- Joins a stool's seat to its post. Datum: post axis and board underside; depths go down, angles run from the clamp bolt.
- Board: four M6 screws on a 100 mm circle, the first at 5 degrees.
- Post: 22.2 mm, its end resting at depth 4, in a slit sleeve 27 mm outside down to 47.3.
- Jaw, closing the socket on the 0 to 180 degree side: depths 12.1 to 37.9. Its hinge is a 10 mm sleeve reaching up to depth 9 on an M5 screw, at radius 24.5, 155 degrees.
- Cover: seated at depth 38, its nose 35.6 mm outside, bore 32.2 mm, M5 screw at radius 24.5, 290 degrees.
- Clamp: M8 hexagon bolt square to the split, 26 mm out, depth 38; 8 mm spring between the ears. Fingers must reach its 54 mm wing nut.
- Loads: 1,600 N down; 78 N m tilting; bolt pull 1,900 N, at times 3,100 N.
- 20,000 a year.

So many bosses round one socket make this a die casting, and aluminium A380 keeps it light. The post's end pushes on a 4 mm floor that lies straight against the board, so the floor hardly bends.

A flange 116 mm across spreads the tilt beyond the screws; one screw sees at most about 78 N m × 50 / (2 × 50²) = 780 N. Seven ribs tie it to the socket. The four on the fixed side are 37 mm deep, and the three on the other side only 11 mm, to clear the jaw and wing nut. A scallop in the flange lets fingers in.

The socket is a full ring down to depth 12 and open to the jaw below. On the fixed side it runs on as a lip, 32 mm across, that the cover fits over. The socket's 27.2 mm bore is milled, because casting draft would let the seat rock.

The fixed ear hangs down to depth 46.5, round the bolt. A hexagon pocket keeps the bolt's head from turning.

CAD program (CadQuery, mm):

```python
"""Seat bracket."""

from math import acos, cos, degrees, radians, sin, tan
import cadquery as cq

DRAFT, CORE_DRAFT = 1.2, 2
CORE_REACH = 70  # a side core runs right out of the piece
CLAMP_BORE = 27.2
EAR_END, EAR_Y = 9, 15  # beyond the bolt, and beside the split
BOLT_AF = 13
EAR_GAP = 8
BOLT_HOLE = 8.5
HEAD_SEAT = 9.5
HEAD_PLAY = 0.3
SEAT_SCREW = (6, 20)
SEAT_SCREWS = 4
SEAT_PCD = 100
SCREW_WAY = 5
NOSE_D = 35.6
FLANGE_D, FLANGE_T, RIB_T, RIB_KNEE, SCALLOP_R, SCALLOP_WAY = 116, 4, 3, 28, 21, 58  # the scallop leaves the fingers room at the wing nut
KNUCKLE_WAY, COVER_WAY, GATE_FLAT = 155, 290, 1.2
LOW_RIB_WAYS, DEEP_RIB_WAYS = (22, 115, KNUCKLE_WAY), (205, 250, COVER_WAY, 345)  # the low ones clear jaw and wing nut
SOCKET_D, SOCKET_DEPTH, LIP_D, LIP_DEPTH = 38.5, 38, 32, 47  # the socket's wall runs on as a lip inside the nose
JAW_DEPTH = 12
SEAT_BOLT_X = 26
SEAT_BOLT_DEPTH = 38
BOSS_R = 24.5
BOSS_D = 11
KNUCKLE_D = 18
CORED_D = 7.2
JAW_ROOM_R = 8
COVER_SCREW = (5, 12)
BOSS_THREAD = 8
SLEEVE_D = 10
SLEEVE_PLAY = 0.1
SLEEVE_IN_BOSS = 3


def lean(depth, draft=DRAFT):
    return abs(depth) * tan(radians(draft))


def polar(r, way):
    return cq.Vector(r * cos(radians(way)), r * sin(radians(way)))


def swung(solid, way, r=0):
    """The solid moved out by r along x, then turned about z."""
    return solid.translate((r, 0, 0)).rotate((0, 0, 0), (0, 0, 1), way)


def drafted(x0, x1, y0, y1, z0, z1, draft=DRAFT, radius=2):
    """A block that has its full size at z0 and narrows toward z1."""
    return (
        cq.Workplane("XY", origin=((x0 + x1) / 2, (y0 + y1) / 2, z0))
        .sketch()
        .rect(x1 - x0, y1 - y0)
        .vertices()
        .fillet(radius)
        .finalize()
        .extrude(z1 - z0, taper=draft)
    )


def pin(d, z0, z1, draft=DRAFT):
    """A round boss or core that is d across at z0 and narrows toward z1."""
    return (
        cq.Workplane("XZ")
        .polyline([(0, z0), (d / 2, z0), (d / 2 - lean(z1 - z0, draft), z1), (0, z1)])
        .close()
        .revolve(360, (0, 0, 0), (0, 1, 0))
    )


def bolt_core(x, z):
    """The clamp bolt's way through the fixed ear, with the pocket that keeps its head from turning."""
    across = BOLT_AF + HEAD_PLAY
    pocket = (
        cq.Workplane("XZ", origin=(x, -HEAD_SEAT, z))
        .polygon(6, across / cos(radians(30)))
        .workplane(offset=CORE_REACH)
        .polygon(6, (across + 2 * lean(CORE_REACH)) / cos(radians(30)))
        .loft(ruled=True)
    )
    shank = pin(BOLT_HOLE + lean(HEAD_SEAT), -HEAD_SEAT, 1 - EAR_GAP / 2)
    return pocket.union(shank.rotate((0, 0, 0), (1, 0, 0), -90).translate((x, 0, z)))


SEAT_EAR_DEPTH, NOSE_ROOM = SEAT_BOLT_DEPTH + EAR_END - 0.5, NOSE_D / 2 + 0.5
KNUCKLE_X, KNUCKLE_Y = BOSS_R * cos(radians(KNUCKLE_WAY)), BOSS_R * sin(radians(KNUCKLE_WAY))


def bracket_rib(depth):
    foot, root = RIB_T / 2, RIB_T / 2 + lean(depth)
    blade = (
        cq.Workplane("YZ")
        .polyline([(-foot, -depth), (foot, -depth), (root, 0), (-root, 0)])
        .close()
        .extrude(CORE_REACH)
    )
    return (
        cq.Workplane("XZ")
        .polyline([(0, 0), (0, -depth), (RIB_KNEE, -depth), (FLANGE_D / 2 - 2, -FLANGE_T), (FLANGE_D / 2 - 2, 0)])
        .close()
        .extrude(RIB_T, both=True)
        .intersect(blade)
    )


def flange_outline(z, inset=0):
    """The flange's edge at height z, with its scallop, rounded horns and gate flat."""
    r, scallop = FLANGE_D / 2 - inset, SCALLOP_R + inset
    flat_x = FLANGE_D / 2 - GATE_FLAT - inset
    flat_y = (r**2 - flat_x**2) ** 0.5
    # the horns' rounding is centred this far to either side of the scallop
    horn_r, horn_reach = FLANGE_D / 2 - FLANGE_T, SCALLOP_R + FLANGE_T
    swing = degrees(acos((horn_r**2 + (FLANGE_D / 2) ** 2 - horn_reach**2) / (horn_r * FLANGE_D)))
    middle = polar(FLANGE_D / 2, SCALLOP_WAY)
    start, end = [
        middle + (polar(horn_r, SCALLOP_WAY + side * swing) - middle) * (scallop / horn_reach) for side in (-1, 1)
    ]
    return (
        cq.Workplane("XY", origin=(0, 0, z))
        .moveTo(flat_x, -flat_y)
        .lineTo(flat_x, flat_y)
        .threePointArc(polar(r, (SCALLOP_WAY - swing) * 0.7), polar(r, SCALLOP_WAY - swing))
        .tangentArcPoint(start, relative=False)
        .threePointArc(polar(FLANGE_D / 2 - scallop, SCALLOP_WAY), end)
        .tangentArcPoint(polar(r, SCALLOP_WAY + swing), relative=False)
        .threePointArc((-r, 0), (flat_x, -flat_y))
        .close()
        .val()
    )


def bracket_blank():
    """The seat bracket as cast, but for its bore and the threads of its two small screws"""
    gap, reach = EAR_GAP / 2 - lean(SEAT_BOLT_DEPTH - JAW_DEPTH - 4), SEAT_BOLT_X + EAR_END + 1
    room_lean = lean(LIP_DEPTH + 1 - JAW_DEPTH)
    jaw_room = (
        cq.Workplane("YZ")
        .polyline([
            (-gap, -JAW_DEPTH),
            (SOCKET_D, -JAW_DEPTH),
            (SOCKET_D + room_lean, -LIP_DEPTH - 1),
            (-gap - room_lean, -LIP_DEPTH - 1),
        ])
        .close()
        .extrude(FLANGE_D, both=True)
        .edges("|X and >Z")
        .fillet(JAW_ROOM_R)
        .union(pin(KNUCKLE_D + 1, -JAW_DEPTH, -SOCKET_DEPTH, -CORE_DRAFT).translate((KNUCKLE_X, KNUCKLE_Y, 0)))
    )

    bracket = (
        drafted(NOSE_ROOM - 4.5, reach, -EAR_Y - 0.8, 0, 0, -SEAT_EAR_DEPTH, radius=2)  # the ear hangs low, so that the wing nut clears the board
        .cut(pin(2 * NOSE_ROOM, -SOCKET_DEPTH, -LIP_DEPTH, -CORE_DRAFT))
        .union(drafted(0, reach, -EAR_Y - 0.8, 0, 0, -SOCKET_DEPTH, radius=2))
        .union(pin(SOCKET_D + 1, 0, -SOCKET_DEPTH))
        .union(pin(LIP_D, -SOCKET_DEPTH, -LIP_DEPTH))
    )
    for ways, depth in ((LOW_RIB_WAYS, JAW_DEPTH - 1), (DEEP_RIB_WAYS, SOCKET_DEPTH - 1)):
        for way in ways:
            bracket = bracket.union(swung(bracket_rib(depth), way))
    bracket = bracket.cut(jaw_room)

    flange = cq.Solid.makeLoft([flange_outline(0), flange_outline(-FLANGE_T, lean(FLANGE_T, CORE_DRAFT))], True)
    bracket = bracket.union(cq.Workplane(obj=flange))

    # the hinge sleeve is let into its boss
    knuckle = pin(KNUCKLE_D, 0, -JAW_DEPTH)
    sleeve = pin(SLEEVE_D + SLEEVE_PLAY, -JAW_DEPTH, SLEEVE_IN_BOSS - JAW_DEPTH, 0.5)
    bracket = bracket.union(knuckle.translate((KNUCKLE_X, KNUCKLE_Y, 0)))
    bracket = bracket.cut(sleeve.translate((KNUCKLE_X, KNUCKLE_Y, 0)))

    boss = drafted(-BOSS_D, BOSS_D / 2, -BOSS_D / 2, BOSS_D / 2, 0, -SOCKET_DEPTH, radius=BOSS_D / 2 - 0.5)
    cored = drafted(-CORED_D, CORED_D / 2, -CORED_D / 2, CORED_D / 2, 0, BOSS_THREAD - SOCKET_DEPTH, 1.5, CORED_D / 2 - 0.5)
    bracket = bracket.union(swung(boss, COVER_WAY, BOSS_R)).cut(swung(cored, COVER_WAY, BOSS_R))

    bracket = bracket.cut(
        drafted(NOSE_ROOM - 3, reach - 3, 2.5 - EAR_Y, -gap - 3, 0, BOLT_AF / 2 + 2.5 - SEAT_BOLT_DEPTH, CORE_DRAFT, 1.2)
    )
    for i in range(SEAT_SCREWS):
        screw = pin(SEAT_SCREW[0] + 0.6, 0, -FLANGE_T, -CORE_DRAFT)
        bracket = bracket.cut(swung(screw, SCREW_WAY + i * 360 / SEAT_SCREWS, SEAT_PCD / 2))
    return bracket.cut(bolt_core(SEAT_BOLT_X, -SEAT_BOLT_DEPTH))


bore = cq.Workplane("XY", origin=(0, 0, -FLANGE_T)).circle(CLAMP_BORE / 2).extrude(-LIP_DEPTH)
threads = (
    cq.Workplane("XY")
    .pushPoints([polar(BOSS_R, way) for way in (KNUCKLE_WAY, COVER_WAY)])
    .circle(COVER_SCREW[0] / 2)
    .extrude(-SOCKET_DEPTH)
)

result = bracket_blank().cut(bore).cut(threads)
```
